Two plates a year hold the rear wheel of a light robot to its deck and carry the equipment behind it. One stands on each side, and the same piece should fit both.

Datum is the rear axle, with distances forward and up. The deck's flat side wall runs from 21 to 1 mm below the axle and ends 23 mm ahead of it. It has M5 clearance holes 60 and 35 mm ahead, 11 mm below. The axle is an M8 bolt with a nut, and the wheel must come out downwards without pulling the bolt.

Outside, a side plate stands off on 15 mm spacers. Its M4 screws come from outside at 5 mm ahead and 53 up, 55 behind and 53 up, and 47 behind and 19 up. A light strip ends 93 mm ahead, and a tray lies 84 mm up.

The wheel puts 37 N on each plate. A sling catch puts 135 N on each through the side plate.

The loads are small, so I choose a flat plate that the laser cuts whole: 4 mm 6061, anodised black. Being flat, it fits either side when the nuts are pressed into the matching face.

The axle sits in a slot 8.4 mm wide that is open below. Slacken the nut and the wheel drops out with its bolt. The robot's weight normally presses the axle up against the slot's closed end; in a fall only the nut's clamping holds it.

The side plate's screws come from outside and need threads. Four millimetres is short for M4 in aluminium, so the three holes are 5.4 mm for clinch nuts. The deck's two holes are plain, 5.5 mm. The outline reaches 75 mm ahead, 63 behind and 61 up, clear of strip and tray, with its corners rounded to 4 mm.

The part in CadQuery (millimetres):

```python
"""Dropout."""

import cadquery as cq

REAR_R = 65
CLEAR = {2: 2.4, 2.5: 2.9, 3: 3.4, 4: 4.5, 5: 5.5, 6: 6.6, 8: 8.4}
CLINCH_HOLE = 5.4
DECK_Z = 54
DROPOUT_BOLTS = (-60, -35)                  # from the rear axle
DROPOUT_T = 4
DROPOUT_OUTLINE = [(-75, -21), (10, -21), (63, 13), (63, 61), (-13, 61), (-25, 45), (-47, 45), (-67, 30), (-75, 5)]
SIDE_BOLTS = [(-5, 53), (55, 53), (47, 19)]


def make_dropout():
    """The axle's slot is open below, so the rear wheel drops out once its nut is slack.
    The origin is the rear axle; x runs backward, so what lies ahead is negative, and y runs up."""
    return (
        cq.Workplane("XY")
        .polyline(DROPOUT_OUTLINE).close()
        .extrude(DROPOUT_T)
        .edges("|Z").fillet(4)
        .faces(">Z").workplane(origin=(0, 0, 0))
        .pushPoints([(0, -REAR_R / 2)])
        .slot2D(REAR_R + CLEAR[8], CLEAR[8], 90)
        .cutThruAll()
        .pushPoints([(x, DECK_Z - REAR_R) for x in DROPOUT_BOLTS])
        .hole(CLEAR[5])
        .pushPoints(SIDE_BOLTS)
        .hole(CLINCH_HOLE)
    )


result = make_dropout()
```
